Permanent top of a robot vacuum's dust bin, with an opening for a hinged lid. The owner washes it. Datum: floor plane, middle of the axle; y to the rear.
- Bin: polycarbonate, 2 mm walls, x ±95, from y = 56.8 to radius 175.5; rim at z = 72.2. The robot's roof is at z = 74.5.
- Lid: 144 wide, rear edge at y = 145, on 2.4 mm pins at y = 60.1, z = 71.5, |x| up to 75.5. It shuts on 3 mm foam. Its catch points rearward, to y = 140.3, and hooks under an edge at z = 61.
- A latch, 38.4 wide, rises from y = 160.4 on; its hook passes at |x| < 8, y 152 to 156. It stands in a shaft of the bin, |x| up to 21.3 and from y = 148.9 back, whose walls reach the rim and shut it off from the dust.
- An air flap turns on 2.6 mm pins at x = −90.25, z = 58.2, near y = 76.5 and 115.5, and opens 30°. Its spring, 8 mm inside, pushes up with 8.5 N at (−82.25, 96).
- Suction inside: up to 7 kPa.
- 300,000 a year.

This part closes the bin for good and must be airtight, so it is welded on. That calls for the bin's own polycarbonate, injection moulded.

The plate is 2 mm thick and ends at z = 74.2, 0.3 mm under the robot's roof. A lip 2 mm deep drops inside the bin's walls and locates it for welding.

The lid may not stand proud, so its place is sunk. A ledge at z = 70.2 carries the foam round an opening of 133 × 70.5 mm. At 7 kPa the lid presses on it with 0.007 × 133 × 70.5 = 66 N.

The lid's pins slide into slots from the front. The bin's front wall then shuts them in, so the hinge needs no extra piece. A rib at the rear reaches down to z = 61 for the catch.

The weld alone would not make the front airtight. Between the outer ends of the pins' slots, 152 mm, the plate does not touch the bin's rim, so there is nothing to weld. Only the ledge's edge, 1.8 mm high, faces the front wall, 0.05 mm clear of it: left so, it would let air in, and nothing would carry the ledge's front. This edge is therefore bonded to the wall over its whole length, 155 mm, with an adhesive for polycarbonate. The bead is laid on the wall at z = 68.4 before the top goes on, so that the ledge pushes it down, away from the lid's pins. At both ends, at |x| = 78, it turns up the wall to the rim; otherwise air from the pins' slots gets round it sideways, through the same 0.05 mm gap. The adhesive must still be wet when the top is welded down. At 7 kPa the bond carries the front as far back as the middle of the opening, 45 mm: 0.007 × 155 × 45 = 49 N, or 0.3 N on each millimetre of its length, where such an adhesive holds several.

Small ribs hold the air flap's pins down and stop it at 30°. A ring 7.4 mm across centres its spring.

CAD program (FreeCAD, mm):

```python
"""Bin top. It is welded on the bin, and holds the latch, the air flap and the lid."""

import math
import FreeCAD as App
import Part
from FreeCAD import Vector

DRAFT = 0.6
WALL = 2
BODY_R = 175.5
BIN_HALF = 95
BIN_Y = 56.8
BIN_TOP = 72.2
LATCH_HALF = 19.2
LATCH_Y = 160.4
HOOK_Y = (152, 156)
FLAP_WINDOW, FLAP_HINGE, FLAP_ARM, FLAP_SPRING_ARM, FLAP_OPEN = (82, 34, 110, 52), (-90.25, 58.2), 14, 8, 30
BIN_LID, BIN_MOUTH, LEDGE_Z = (72, 145), (-66.5, 69, 66.5, 139.5), 70.2  # the lid's half width and rear edge; the opening under it
LID_HINGE = (60.1, 71.5)
LID_PIN = 2.4
CATCH_Z = 61
FAR = 500


def polar(radius, angle, about=(0, 0)):
    return about[0] + radius * math.cos(math.radians(angle)), about[1] + radius * math.sin(math.radians(angle))


def outline(x0, y0, x1, y1, z, front=0, rear=0):
    """A rectangle at height z, with a corner radius for its front and one for its rear."""
    corners = [
        (Vector(x0 + front, y0 + front, z), front),
        (Vector(x1 - front, y0 + front, z), front),
        (Vector(x1 - rear, y1 - rear, z), rear),
        (Vector(x0 + rear, y1 - rear, z), rear),
    ]
    ways = [Vector(-1, 0, 0), Vector(0, -1, 0), Vector(1, 0, 0), Vector(0, 1, 0)]
    edges = []
    for i, (centre, r) in enumerate(corners):
        if r:
            angle = (180 + 90 * i) % 360
            edges.append(Part.makeCircle(r, centre, Vector(0, 0, 1), angle, angle + 90))
        after, after_r = corners[(i + 1) % 4]
        way = ways[(i + 1) % 4]
        edges.append(Part.LineSegment(centre + way * r, after + way * after_r).toShape())
    return Part.Wire(edges)


def block(x0, y0, x1, y1, start, end, r=0, draft=0.0, front=None):
    """A block from start to end. It has its size at start; a positive draft thins it toward end."""
    front = r if front is None else front
    base = outline(x0, y0, x1, y1, start, front, r)
    if not draft:
        return Part.Face(base).extrude(Vector(0, 0, end - start))
    d = abs(end - start) * math.tan(math.radians(draft))
    tip = outline(x0 + d, y0 + d, x1 - d, y1 - d, end, front - d if front else 0, r - d if r else 0)
    return Part.makeLoft([base, tip], True, True)


def ribs(w, h, centres, root, top):
    """Ribs and posts that have the given size at their top, and thicken toward the root."""
    return [block(x - w / 2, y - h / 2, x + w / 2, y + h / 2, top, root, draft=-DRAFT) for x, y in centres]


def pair(solid):
    return [solid, solid.mirror(Vector(0, 0, 0), Vector(1, 0, 0))]


def bearing(a, b):
    return math.degrees(math.atan2(b[1] - a[1], b[0] - a[0]))


FLAP_Y, FLAP_SPRING_X = sum(FLAP_WINDOW[::2]) / 2, FLAP_HINGE[0] + FLAP_SPRING_ARM


def latch_notch(start, end):
    return block(-LATCH_HALF - 0.4, LATCH_Y - 0.4, LATCH_HALF + 0.4, BODY_R + 10, start, end, 5.4)


def bin_plan(start, end, inset=0.0):
    plan = block(inset - BIN_HALF, BIN_Y + inset, BIN_HALF - inset, FAR, start, end, 5 - inset)
    return plan.common(Part.makeCylinder(BODY_R - inset, end - start, Vector(0, 0, start)))


def latch_shaft(start, end, grow):
    return block(-LATCH_HALF - grow, HOOK_Y[0] - 1 - grow, LATCH_HALF + grow, FAR, start, end)


FLAP_SADDLES, FLAP_PIN = (FLAP_WINDOW[0] - 5.5, FLAP_WINDOW[2] + 5.5), 2.6


def lid_recess(start, end, draft, grow=0.0):
    """Where the lid lies in the bin's top, with a nail notch at each side of the latch. It is open toward the front."""
    (half, rear), gap = BIN_LID, 0.3 + grow
    recess = block(-half - gap, BIN_Y + WALL + 0.05, half + gap, rear + gap, start, end, 4 + gap, draft, front=0)
    w, h = 12 + grow, 10 + grow
    notches = [block(x - w, rear - h, x + w, rear + h, start, end, 5 + grow, draft) for x in (40, -40)]
    return recess.multiFuse(notches).removeSplitter()


def pin_slots():
    """The lid's pins go in from the front; the bin's wall then shuts them in."""
    y, z = LID_HINGE
    return pair(Part.makeBox(3.5, y + LID_PIN / 2 + 0.1, 2 * (z - LEDGE_Z), Vector(BIN_LID[0] + 0.3, 0, LEDGE_Z)))


x, z = FLAP_HINGE
stop_x, stop_z = polar(math.hypot(FLAP_ARM, WALL), FLAP_OPEN + bearing((0, 0), (FLAP_ARM, WALL)), FLAP_HINGE)

top = bin_plan(BIN_TOP, BIN_TOP + WALL)
top = top.cut(latch_notch(BIN_TOP, BIN_TOP + WALL))
top = top.cut(block(-8.5, HOOK_Y[0] - 0.5, 8.5, HOOK_Y[1] + 0.5, BIN_TOP, BIN_TOP + WALL))
rim = bin_plan(BIN_TOP - 2, BIN_TOP, 2.2).cut(bin_plan(BIN_TOP - 2, BIN_TOP, 3.6))
rim = rim.cut(latch_shaft(BIN_TOP - 2, BIN_TOP, 3))
top = top.fuse(rim).removeSplitter()

# the sunken ledge for the lid's gasket, the hinge's cheeks, and the keeper of the lid's catch
# the ledge's front edge is bonded to the bin's wall, as the plate has no rim to be welded to there
ledge = lid_recess(BIN_TOP, LEDGE_Z - 1.8, DRAFT, 1.8)
cheek = block(BIN_LID[0], BIN_Y + WALL + 0.05, BIN_LID[0] + 5.4, LID_HINGE[0] + 3, BIN_TOP, LEDGE_Z - 1.8, draft=DRAFT)
top = top.multiFuse([ledge, *pair(cheek)]).removeSplitter()
top = top.cut(lid_recess(LEDGE_Z, BIN_TOP + WALL, -DRAFT))
top = top.cut(block(-BIN_LID[0] - 0.32, 0, BIN_LID[0] + 0.32, LID_HINGE[0], BIN_TOP, BIN_TOP + WALL))
top = top.cut(block(*BIN_MOUTH, LEDGE_Z - 1.8, LEDGE_Z, 3))
top = top.multiFuse(ribs(18, 1.6, [(0, BIN_MOUTH[3] + 0.9)], LEDGE_Z - 1.8, CATCH_Z)).removeSplitter()
for slot in pin_slots():
    top = top.cut(slot)

# for the air flap: keepers over its pins, its stops, and the seat of its spring
keepers = ribs(2.4, 1.4, [(x + 0.2, y) for y in FLAP_SADDLES], BIN_TOP, z + FLAP_PIN / 2 + 0.3)
stops = ribs(4, 1.4, [(stop_x, FLAP_Y + side * 6.2) for side in (1, -1)], BIN_TOP, stop_z)
seat_base = Vector(FLAP_SPRING_X, FLAP_Y, BIN_TOP - 2)
seat = Part.makeCylinder(7.4 / 2, 2, seat_base).cut(Part.makeCylinder(4.6 / 2, 2, seat_base))
top = top.multiFuse([*keepers, *stops, seat])

result = top.removeSplitter()
Part.show(result)
```
